- Carries a robot link on the front of a joint motor, with a 22 mm cable bundle through its middle.
- Datum: motor's rear mounting face, z = 0; the shaft must stay off it. Output face at z 82, with 8 × M4 on 35.
- From the rear: seal for 30 mm, z 1–5; bearing 30 × 42 × 7, z 8–15, sprung forward; nut M35 × 1, z 20–25; encoder carrier, bore 36, z 25–32; shim, bore 36, z 32–32.5; rotor web, bore 36, z 32.5–44.5; sleeve, bore 45.1, z 44.5–65.5; bearing 45 × 58 × 7, z 65.5–72.5; seal for 45 mm, z 75–79.
- Key 3 × 3 × 16, z 33–49. The nut clamps everything between itself and the front bearing with 5.7 kN.
- Load: 20 N·m; at z 82, 100 N sideways and 8.8 N·m tilting.
- Rotor up to 95 °C, outside IP54; 600 a year.

All the rotor parts slide on from the rear, so the diameters step down that way: 45, 36, 35, 33 and 30 mm. A 48.5 mm collar at z 72.5 takes the nut's clamping force.

Stainless 420, bought quenched and tempered, resists damp at the exposed ends and grows nearly as bearing steel does. Aluminium would add 45 × 11×10⁻⁶ × 75 = 0.037 mm to the front press when hot.

- The bore is 25.5 mm. Behind the rear lead-in, the thinnest wall is 2.05 mm, at the undercut.
- Torsion at the keyway's floor is 20,000 × 16.2/66,700 = 5 MPa, so the cable passage and bearings set the sizes, not strength.
- Journals are 0.01 mm over the bearing bores. The rear seal land is 29.9 mm, so the bearing slips over it.
- Bearing journals, rotor seat and seal lands are ground in one holding, with undercuts for the wheel.
- The rear end starts at z 0.5, clear of the frame.

The part in FreeCAD (millimetres):

```python
"""Hollow shaft. Stainless steel, sold quenched and tempered, which grows with the bearings' rings. Its origin is on the motor's rear face; the keyway lies on +x."""

import math
import FreeCAD as App
import Part
from FreeCAD import Vector

LENGTH = 82
FRONT_FACE_Z = 77
BORE_D = 25.5
EDGE = 0.4  # broken edges
LEAD_IN = 0.5
RAMP_L, RAMP_ANGLE = 1.2, 20  # the lead-in at each end, for the shaft seals
RAMP_D = 2 * RAMP_L * math.tan(math.radians(RAMP_ANGLE))
OUTPUT_PCD, OUTPUT_COUNT = 35, 8
OUTPUT_HOLE = (4, 8, 3.3, 10.5, 140)  # M4
PAD_H = 11.5
LIP_T = 1
SHEET_T, SHEETS = 0.5, 104  # the stator's sheets; the rotor web lies in the middle of their stack
STACK_Z, STACK_L = PAD_H + 1, SHEET_T * SHEETS
FRONT_BEARING = (45, 58, 3.5, 22)  # 6809-2Z, clamped on both rings
REAR_BEARING = (30, 42, 3, 22)  # 6806-2Z, floats on the wave springs
BEARING_W = 7
OUTPUT_D = FRONT_BEARING[0]
REAR_END_D = REAR_BEARING[0]
BEARING_PRESS = 0.01  # a light press, steel on steel
FRONT_JOURNAL_D, REAR_JOURNAL_D = OUTPUT_D + BEARING_PRESS, REAR_END_D + BEARING_PRESS
FRONT_BEARING_Z = FRONT_FACE_Z - PAD_H
SEAL_W = 4
SEAL_SEAT_L = SEAL_W + 0.2
RELIEF_W = 2
WAVE_T = 0.5
WAVE_H = 2
WAVES = 2
SHIM_T = 0.3  # keeps the springs off the aluminium; its thickness is chosen to set their height
SHIM_Z = LIP_T + SEAL_SEAT_L
WAVE_Z = SHIM_Z + SHIM_T
REAR_BEARING_Z = WAVE_Z + WAVE_H + (WAVES - 1) * WAVE_T
REAR_SHOULDER_Z = REAR_BEARING_Z + BEARING_W
WEB_T = 12
WEB_BORE = 36
SKIRT_L = (STACK_L - WEB_T) / 2
WEB_Z = STACK_Z + SKIRT_L
SEAT_D, SEAT_Z = WEB_BORE - 0.02, 27.5  # carries the yoke and the encoder carrier
KEY_W, KEY_L, KEY_R = 3, 16, WEB_BORE / 2 - 1.8  # DIN 6885 A, and the floor of its keyway in the shaft
KEY_Z = WEB_Z + KEY_L / 2 + 0.5
COLLAR_D, COLLAR_T, COLLAR_Z = 48.5, 2, FRONT_BEARING_Z + BEARING_W
JOURNAL_Z = FRONT_BEARING_Z - 2.5  # the journal runs on past the bearing, and centres the sleeve
THREAD_D, THREAD_Z, RELIEF_D = 35, 19, 33.4  # M35 x 1
SHAFT_Z = 0.5  # its rear end stays clear of the mounting face
REAR_SHOULDER_D, REAR_LAND_D = 33, 29.9  # the rear bearing slips over the seal's land
UNDERCUT_W, UNDERCUT_DEPTH = 1.3, 0.2  # for the grinding wheel, at each shoulder


def chamfered(corners):
    """Points (diameter, z) of an outline whose corners are (diameter, z) or (diameter, z, chamfer)."""
    points = []
    for k, (d, z, *size) in enumerate(corners):
        for other in (corners[k - 1], corners[(k + 1) % len(corners)]) if size else ():
            share = size[0] / math.hypot((other[0] - d) / 2, other[1] - z)
            points.append((d + share * (other[0] - d), z + share * (other[1] - z)))
        if not size:
            points.append((d, z))
    return points


def section(corners):
    """The half section of a turned piece."""
    points = [Vector(d / 2, 0, z) for d, z in chamfered(corners)]
    return Part.Face(Part.makePolygon(points + points[:1]))


def turned(corners):
    """A turned piece, about the z axis."""
    return section(corners).revolve(Vector(0, 0, 0), Vector(0, 0, 1), 360)


def blind_hole(size, depth, drill, drilled, point):
    """What a tapped, reamed or drilled blind hole takes away, from z = 0 downward."""
    tip = drill / 2 / math.tan(math.radians(point / 2))
    step = [(drill, -depth), (drill, -drilled)] if drill < size else []
    return turned([(0, 0), (size, 0), (size, -depth), *step, (0, -drilled - tip)])


SHAFT_SECTION = [
    (BORE_D, SHAFT_Z, EDGE), (REAR_LAND_D - RAMP_D, SHAFT_Z), (REAR_LAND_D, SHAFT_Z + RAMP_L),
    (REAR_LAND_D, REAR_BEARING_Z - RAMP_L), (REAR_JOURNAL_D, REAR_BEARING_Z), (REAR_JOURNAL_D, REAR_SHOULDER_Z),
    (REAR_SHOULDER_D, REAR_SHOULDER_Z, EDGE / 2), (REAR_SHOULDER_D, THREAD_Z), (THREAD_D, THREAD_Z, LEAD_IN), (THREAD_D, SEAT_Z - RELIEF_W),
    (RELIEF_D, SEAT_Z - RELIEF_W), (RELIEF_D, SEAT_Z), (SEAT_D, SEAT_Z, LEAD_IN), (SEAT_D, JOURNAL_Z),
    (FRONT_JOURNAL_D, JOURNAL_Z, LEAD_IN), (FRONT_JOURNAL_D, COLLAR_Z), (COLLAR_D, COLLAR_Z), (COLLAR_D, COLLAR_Z + COLLAR_T),
    (OUTPUT_D, COLLAR_Z + COLLAR_T), (OUTPUT_D, LENGTH - RAMP_L), (OUTPUT_D - RAMP_D, LENGTH), (BORE_D, LENGTH, EDGE)]
UNDERCUTS = [(d - 2 * UNDERCUT_DEPTH, z) for d, z in (
    (REAR_END_D, REAR_SHOULDER_Z), (WEB_BORE, JOURNAL_Z), (OUTPUT_D, COLLAR_Z), (OUTPUT_D, COLLAR_Z + COLLAR_T + UNDERCUT_W))]

shaft = turned(SHAFT_SECTION)
for d, z in UNDERCUTS:
    outer = d + 2 * UNDERCUT_W
    shaft = shaft.cut(turned([(d, z - UNDERCUT_W), (outer, z - UNDERCUT_W), (outer, z), (d, z)]))

y, low, high = KEY_W / 2, KEY_Z - (KEY_L - KEY_W) / 2, KEY_Z + (KEY_L - KEY_W) / 2
slot = Part.Wire([
    Part.LineSegment(Vector(KEY_R, y, low), Vector(KEY_R, y, high)).toShape(),
    Part.Arc(Vector(KEY_R, y, high), Vector(KEY_R, 0, high + y), Vector(KEY_R, -y, high)).toShape(),
    Part.LineSegment(Vector(KEY_R, -y, high), Vector(KEY_R, -y, low)).toShape(),
    Part.Arc(Vector(KEY_R, -y, low), Vector(KEY_R, 0, low - y), Vector(KEY_R, y, low)).toShape()])
shaft = shaft.cut(Part.Face(slot).extrude(Vector(KEY_W, 0, 0)))

hole = blind_hole(*OUTPUT_HOLE).translated(Vector(OUTPUT_PCD / 2, 0, LENGTH))
for k in range(OUTPUT_COUNT):
    shaft = shaft.cut(hole.rotated(Vector(0, 0, 0), Vector(0, 0, 1), k * 360 / OUTPUT_COUNT))

result = shaft.removeSplitter()
Part.show(result)
```
